For a mobile hydraulic unit we need the front, floor and back of an oil tank, closed by flat 3 mm end plates and a flat 3 mm top. The tank must hold 230 litres of mineral oil with air above it, in a room 600 mm wide, 820 mm deep and 630 mm high. Measured from the tank's outer left, front and bottom faces, bosses are welded on the front at (255, 42) and (370, 157) for 34 mm bores, and at (541, 68.5) and (541, 525.5) for the 10 mm bores of a level gauge. A drain boss of 10 mm bore sits under the floor, 500 mm from the left and 305 mm from the front. Feet 50 mm wide run front to back under the floor, centred at 120 and 420 mm. Oil must stay clean to a few microns. Sixty tanks a year.

Clean oil rules out paint inside, and bare mild steel would rust above the oil line, so I use stainless 304. One 3 mm sheet folded into a U makes three sides, and leaves no weld along the two lower edges, where the pressure is highest.

The finished tank is 580 × 790 × 610 mm, 272 litres inside. With 230 litres the oil is 511 mm deep and presses on the floor with 4.4 kPa. Across the 250 mm between the feet that bends the floor to about 23 MPa.

Holes are 6 mm larger than the bores they serve, 40 and 16 mm, so a boss set slightly off doesn't narrow the flow. The inner bend radius is 3 mm, and the end plates are rounded to fit the folds.

Laser cut, folded on the brake, TIG welded and passivated.

CAD program (FreeCAD, mm):

```python
"""Tank body. The origin is the middle of the floor's underside; x runs to the right, y to the back, z up.

The places of the holes are given in the whole unit's coordinates, where this origin lies at TANK_AT.
"""

import FreeCAD as App
import Part
from FreeCAD import Vector

SAE8_BORE = 10  # 3/4-16
SAE24_BORE = 34  # 1-7/8-12
PLATE = 3
BASE = 280
SIGHT_X, SIGHT_Z = 641, 658
BED = BASE + 75
TANK_AT, TANK = Vector(390, 570, BED + 6), Vector(580, 790, 610)
DRAIN = (600, 480)
SELECTOR_AT, SELECTOR_ARM, ELBOW_LEG = Vector(355, 60, 518), 70, 45
SUCTION = (SELECTOR_AT.x, SELECTOR_AT.z - SELECTOR_ARM - ELBOW_LEG)
RETURN = (SELECTOR_AT.x + SELECTOR_ARM + ELBOW_LEG, SELECTOR_AT.z)
SIGHT_ENDS = (-228.5, 228.5)


def trough(width, bottom, r):
    """A block up to the tank's rim, with its front and back bottom edges rounded."""
    length = TANK.x - 2 * PLATE
    block = Part.makeBox(length, width, TANK.z - PLATE - bottom, Vector(-length / 2, -width / 2, bottom))
    edges = [e for e in block.Edges if e.BoundBox.XLength > 1 and e.BoundBox.ZMax < bottom + 1]
    return block.makeFillet(r, edges)


def tank_holes(bore, points, direction):
    return [Part.makeCylinder((bore + 6) / 2, 25, p, direction) for p in points]


def front(x, z):
    return Vector(x - TANK_AT.x, -TANK.y / 2, z - TANK_AT.z)


def floor(x, y):
    return Vector(x - TANK_AT.x, y - TANK_AT.y, PLATE)


BACKWARD, DOWN = Vector(0, 1, 0), Vector(0, 0, -1)

result = trough(TANK.y, 0, 2 * PLATE).cut(trough(TANK.y - 2 * PLATE, PLATE, PLATE))
result = result.cut(
    tank_holes(SAE24_BORE, [front(*SUCTION), front(*RETURN)], BACKWARD)
    + tank_holes(SAE8_BORE, [front(SIGHT_X, SIGHT_Z + v) for v in SIGHT_ENDS], BACKWARD)
    + tank_holes(SAE8_BORE, [floor(*DRAIN)], DOWN)
)
Part.show(result)
```
